The wire feeder rides behind the robot's elbow and needs a support between its plastic foot and two steel brackets. Origin: midway between the front pair of screws, on top of the brackets. x runs rearward and y sideways.

- The brackets offer two flat tabs, x from -28 to 125 and y from 10 to 46 on either side.
- The foot covers x from -12 to 266 and y from -77 to 50.5. It has M6 threads at (0, ±24), (100, ±24), (205, -55) and (205, 30). The first four screws come up through the tabs, the last two lie behind them.
- On the side of negative y the foot has a skirt. It overhangs at a height of 34 mm and hangs down from y = -85 outward.
- Ahead there are 60 mm of free space, but only 48 mm beyond y = 49, where a stop lug on the lower arm swings past.

The feeder weighs 5.3 kg. Allow 3 g for a hard stop, so 156 N in any direction. Spatter falls on it. We need 300 a year.

A flat plate would hold the feeder, but its rear end hangs free behind the tabs. If all 156 N acted at the rear screws, 80 mm out, a 3 mm plate 140 mm wide would see 12.5 N m / 210 mm³ = 59 MPa, and it would shake. Turning up both long sides makes it a channel, which is far stiffer for two bends.

So it is one blank of 3 mm mild steel, laser cut and bent, 292 mm long, 140 mm wide and 33 mm high, with 3 mm inner radii. It needs no weld and no tool of its own. The foot drops in between the sides with 2.5 mm or more to spare, and the 33 mm height stays under the skirt.

Six plain 6.6 mm holes match the foot's threads. The four front screws clamp tab, tray and foot together. A paint coat keeps rust off.

The part in CadQuery (millimetres):

```python
"""Feeder rail, drawn from the elbow's axis: the brief's origin lies at (125, 0, 70)."""

import cadquery as cq

CLEARANCE = {3: 3.4, 4: 4.5, 5: 5.5, 6: 6.6, 8: 9, 10: 11, 12: 13.5, 16: 18}  # ISO 273, medium, but 0.5 wider for M16
GUSSET_Y = (-46, 46)
GUSSET_TOP = 70
RAIL, RAIL_T = (82, 374, -84, 56, 103), 3  # x and y from and to, and its top

FEEDER_SCREWS = [(x, y) for x in (125, 225) for y in (GUSSET_Y[0] + 22, GUSSET_Y[1] - 22)]
TAIL_SCREWS = [(330, -55), (330, 30)]

x0, x1, y0, y1, top = RAIL

channel = (
    cq.Workplane("XY", origin=(x0, y0 + RAIL_T, GUSSET_TOP + RAIL_T))
    .box(x1 - x0, y1 - y0 - 2 * RAIL_T, top - GUSSET_TOP - RAIL_T, centered=False)
    .edges("|X and <Z")
    .fillet(RAIL_T)
)
holes = (
    cq.Workplane("XY", origin=(0, 0, 60))
    .pushPoints(FEEDER_SCREWS + TAIL_SCREWS)
    .circle(CLEARANCE[6] / 2)
    .extrude(20)
)
rail = (
    cq.Workplane("XY", origin=(x0, y0, GUSSET_TOP))
    .box(x1 - x0, y1 - y0, top - GUSSET_TOP, centered=False)
    .edges("|X and <Z")
    .fillet(2 * RAIL_T)
    .cut(channel)
    .cut(holes)
)

result = rail
```
